Design the spindle on which the toothed sector of a dial pressure gauge swings through 30 degrees; 200,000 are needed each year. It runs dry in 1.2 mm holes in two brass plates, each 0.8 mm thick, whose inner faces are 6 mm apart, and it carries the sector, 0.5 mm brass with a 2 mm hole, square to the axis with its rear face 2.5 mm ahead of the rear plate's inner face. A link pulls on the sector with 0.4 N at a 3.9 mm arm, the sector must never slip on the spindle, and just ahead of the sector the link's eye comes within about 2.3 mm of the axis.

Two bearings and the sector's seat must share one axis, or the teeth would run in and out of mesh as the sector swings. I turn the spindle from nickel silver in one chucking.

The pivots are 1.16 mm in diameter, 0.04 mm under their holes. The shoulders stand 5.7 mm apart in the 6 mm gap, which gives 0.15 mm of end play at each plate. Each pivot is 1.1 mm long, so its tip still reaches the outer face of the 0.8 mm plate when the spindle has moved fully to the other end.

The sector sits against a 3 mm shoulder, which holds it square. Its seat is 2.01 mm in the 2 mm hole, and the end of the seat is staked over the sector to 2.8 mm diameter, 0.3 mm high. That head's 1.4 mm radius clears the link's eye by 0.9 mm. Ahead of it the shaft is 1.6 mm, so that it goes through the sector's hole at assembly.

The part in build123d (millimetres):

```python
"""Arbor, standing on its rear pivot's tip at z = 0, front end up; the rear plate's inner face is at z = 0.95.

The 2.8 mm head is drawn as staked. The lathe leaves the 2.01 mm seat about 1.6 mm long instead, to go through the sector.
"""

from build123d import *

LAND_Z = 10.7
LEVER_T = 0.5
LEVER_Z = 14
ARBOR_HOLE = 2
PLATE_T = 0.8
PLATE_GAP = 6
PIVOT_HOLE = 1.2
PIVOT_D, SHAFT_D, END_PLAY = PIVOT_HOLE - 0.04, 1.6, 0.15
REAR_Z = LAND_Z + PLATE_T
FRONT_Z = REAR_Z + PLATE_GAP
PRESS = 0.01
STAKE_H = 0.3
PIVOT = (PIVOT_D, 1.1)
ARBOR = [PIVOT, (3, LEVER_Z - REAR_Z - END_PLAY), (ARBOR_HOLE + PRESS, LEVER_T), (2.8, STAKE_H),
         (SHAFT_D, FRONT_Z - END_PLAY - LEVER_Z - LEVER_T - STAKE_H), PIVOT]
steps = ARBOR
edge = 0.1

with BuildPart() as piece:
    with BuildSketch(Plane.XZ):
        z = 0
        for diameter, length in steps:
            with Locations((0, z)):
                Rectangle(diameter / 2, length, align=Align.MIN)
            z += length
    revolve(axis=Axis.Z)
    rims = piece.edges().filter_by(GeomType.CIRCLE).sort_by(Axis.Z)
    chamfer([rims[0], rims[-1]], edge)

result = piece.part
```
